A ceiling-mounted switch has a handle on its steel end wall, and one fixed piece there must limit the handle's swing to 90 degrees and let a padlock with an 8 mm shackle hold it at OFF. Measured from the shaft's axis and the wall's outer face, the handle's hub has a radius of 42 mm, lies 1 to 4 mm off the wall, and has a notch with a root radius of 36 mm; one flank must be stopped at OFF 20 degrees from straight down toward the rear, the other at ON at 40 degrees. At OFF the handle's own lug, 20 mm wide, points straight down with its outer face 50.5 mm from the axis and its hole 18 mm off the wall, and a careless pull puts 29 Nm on the handle; 2,000 a year, indoors.

Both jobs sit close together below the shaft, so one laser-cut and bent piece of 3 mm S355 does them, with a flat base that can be spot welded to the wall.

The ear is bent up 27 mm from the wall, 20 mm wide. Its near face stands 52.5 mm from the axis, so the handle's lug stands 2 mm off it at OFF and the shackle is loaded in shear. The lug's corners swing at 51.5 mm, so they slide past with a 1 mm gap. The 9 mm hole sits 18 mm off the wall, in line with the lug's.

The stop is a tooth of the base itself, between 20 and 40 degrees and from 37 to 43 mm radius. That leaves its corners 1 mm clear of the notch's root, and the middle of its straight tip, at 37 x cos 10° = 36.4 mm, 0.4 mm clear. It overlaps the hub by 2 mm of thickness. At 29 Nm it takes 29 / 0.0395 = about 730 N, over roughly 2 x 5 mm: 73 MPa.

The ear's outer corners are rounded to 5 mm.

CAD program (build123d, mm):

```python
"""Padlock ear. About the shaft, with the wall's outer face at z = 0: own x points to the rear, own y up and own z into the wall, so the ear stands toward -z. The lever's ear slides past it, so a shackle through both is in shear; its tooth stops the lever at both ends."""

from math import cos, radians, sin, tan
from build123d import *

PLATE = 3
LEVER_GAP = 1
LEVER_R = 1.5 * PLATE
LEVER_HUB, NOTCH_R, STOP_ANGLES = 42, 36, (290, 310)  # a tooth in the hub's notch stops the lever
LOCK_W, LOCK_H, LOCK_HOLE, LOCK_GAP = 20, 26, 9, 2  # padlock ears
LOCK_FACE = LEVER_HUB + 1 + LEVER_R + PLATE  # from the shaft to the outside of the lever's ear


def polar(r, angle, about=(0, 0)):
    return about[0] + r * cos(radians(angle)), about[1] + r * sin(radians(angle))


def strip(path, t, r):
    """The section of a bent strip about its middle line; r: the inside radius, or one for each bend."""
    at, *corners = map(Vector, path)
    with BuildSketch() as section:
        with BuildLine(mode=Mode.PRIVATE) as middle:
            for corner, onward, inside in zip(corners, corners[1:], r if isinstance(r, list) else [r] * len(path)):
                into, out = (corner - at).normalized(), (onward - corner).normalized()
                setback = (inside + t / 2) * tan(radians(into.get_angle(out)) / 2)
                Line(at, corner - into * setback)
                at = corner + out * setback
                TangentArc(corner - into * setback, at, tangent=into)
            Line(at, corners[-1])
        for side in (Side.LEFT, Side.RIGHT):
            make_face(middle.wire().offset_2d(t / 2, side=side).edges())
    return section.sketch


def flange(at, way, wide, high, t, r):
    """A flange that turns up from a sheet on z = 0; its bend begins at `at` and runs out along `way`."""
    with BuildPart() as bent:
        with BuildSketch(Plane.XZ):
            add(strip([(-1, t / 2), (r + t / 2, t / 2), (r + t / 2, high)], t, r))
        extrude(amount=wide / 2, both=True)
    return Location((*at, 0), way) * bent.part


root, high, (off, on) = -LOCK_FACE - LOCK_GAP - 2 * PLATE, LOCK_H + LEVER_GAP, STOP_ANGLES
inner, outer = NOTCH_R + 1, LEVER_HUB + 1
with BuildPart() as ear:
    with BuildSketch():
        Polygon((-LOCK_W / 2, root), (-LOCK_W / 2, root - 26), (32, root - 26), (32, -38), polar(outer, on), polar(inner, on), polar(inner, off), polar(outer, off), (15, root - 2), (LOCK_W / 2, root - 2), (LOCK_W / 2, root), align=None)
    extrude(amount=-PLATE)
    mirror(flange((0, root), 90, LOCK_W, high, PLATE, PLATE), about=Plane.XY)
    fillet(edges().filter_by(Axis.Y).group_by(Axis.Z)[0], 5)
    with Locations(Plane.XZ.offset(-root)), Locations((0, LOCK_HOLE - high)):
        Hole(LOCK_HOLE / 2)

result = ear.part
```
